Design the lid of a mower's electrical box, which also serves as its control panel. Datum: x from the middle, y rearward from the box's front face, z up from the front wall's top edge (mm).

- Box rear face at y = 173.5, its top edge at z = −96.
- M5 nuts in the box walls at x = 0, ±268; z = −10 front, −107 rear.
- Frame plates stand 600 apart at the ends. Their edge is level at z = 6 back to y = 69, then slopes to y = 175, z = −88. The lid should lie flush with it.
- Foam strips, 12 wide and 4 thick, lie on ledges 4.3 below that edge at both ends.
- Controls: four 22 mm switches, one a stop button with a 60 mm guard; a rocker (13 × 19.2 cut-out); a meter (45.4 × 26.4).
- Used with gloves, in rain.
- 600 a year.

The lid is one 1.5 mm DC01 sheet with three parallel bends; its top and sloping face follow the frame plates' edge. It is 598 mm wide, so it drops in with 1 mm at each end.

At 1.5 mm thick and flush, it squeezes the foam from 4 to 2.8 mm. Front and rear need no foam: skirts hang outside the box and overlap its walls by 20 and 22 mm, so rain runs past the joint. Six 5.5 mm holes in the skirts take the screws.

The sloping face is 142 mm deep and lies about 42 degrees from level, which makes it a natural panel for someone standing behind. The stop button sits towards the right end, 95 mm from the next switch, so a gloved hand can strike it alone. The other controls follow in one row.

All openings are laser cut in the flat blank, which is brushed, bent and powder coated.

The model, in OpenSCAD:

```openscad
// Lid. The origin is the mower's: the box's front face lies at y = 290, and its front wall's top edge at z = 574.

$fn = 96;
eps = 0.1;

CLEAR_5 = 5.5;  // ISO 273 medium
COVER_T = 1.5;
PLATE = 3;
BODY_X = 303;
REAR = 465;
TOP = 580;
INNER_X = BODY_X - PLATE;
COVER_X = INNER_X - 1;  // the lid goes in with 1 of play a side
PANEL_TOP = [359, TOP];
PANEL_LOW = [REAR, 486];
BOX_FRONT = 290;
LID_LIPS = [554, 456];
LID_SCREW_X = [-268, 0, 268];
LID_SCREW_Z = [564, 467];
STOP_X = -205;
BUTTON_X = [-110, -40];
MAIN_X = 35;
ROCKER_X = 140;
METER_X = 215;
PANEL_HOLE = 22.3;
ROCKER_HOLE = [13, 19.2];
METER_HOLE = [45.4, 26.4];
ROUND_SWITCH_X = [STOP_X, BUTTON_X[0], BUTTON_X[1], MAIN_X];

front = BOX_FRONT - COVER_T;
bend = COVER_T;  // inside radius
foot = LID_LIPS[1] - 20;  // the lips are drawn down to here, then trimmed

// The space under the lid's outer faces, as (y, z).
module envelope() {
    polygon([[REAR, foot], PANEL_LOW, PANEL_TOP, [front, TOP], [front, foot]]);
}

// The section of the bent sheet, as (y, z).
module folded() {
    difference() {
        offset(r = bend + COVER_T) offset(delta = -bend - COVER_T) envelope();
        offset(r = bend) offset(delta = -bend - COVER_T) envelope();
        // lower edges of the front and rear lips
        translate([front - 1, foot - 1])
            square([PANEL_TOP[0] - front + 1, LID_LIPS[0] - foot + 1]);
        translate([front - 1, foot - 1])
            square([REAR - front + 2, LID_LIPS[1] - foot + 1]);
    }
}

// Puts children on the sloping panel: z = 0 is its outer face, and y runs down the slope.
module on_panel() {
    translate([0, (PANEL_TOP[0] + PANEL_LOW[0]) / 2, (PANEL_TOP[1] + PANEL_LOW[1]) / 2])
        rotate([-atan2(PANEL_TOP[1] - PANEL_LOW[1], PANEL_LOW[0] - PANEL_TOP[0]), 0, 0])
            children();
}

module screw_holes(y, z) {
    for (x = LID_SCREW_X)
        translate([x, y + eps, z])
            rotate([90, 0, 0])
                cylinder(d = CLEAR_5, h = COVER_T + 2 * eps);
}

module panel_cutouts() {
    for (x = ROUND_SWITCH_X)
        translate([x, 0])
            circle(d = PANEL_HOLE);
    translate([ROCKER_X, 0])
        square(ROCKER_HOLE, center = true);
    translate([METER_X, 0])
        square(METER_HOLE, center = true);
}

module lid() {
    difference() {
        translate([-COVER_X, 0, 0])
            rotate([90, 0, 90])
                linear_extrude(height = 2 * COVER_X)
                    folded();
        screw_holes(BOX_FRONT, LID_SCREW_Z[0]);
        screw_holes(REAR, LID_SCREW_Z[1]);
        on_panel()
            translate([0, 0, -COVER_T - eps])
                linear_extrude(height = COVER_T + 2 * eps)
                    panel_cutouts();
    }
}

lid();
```
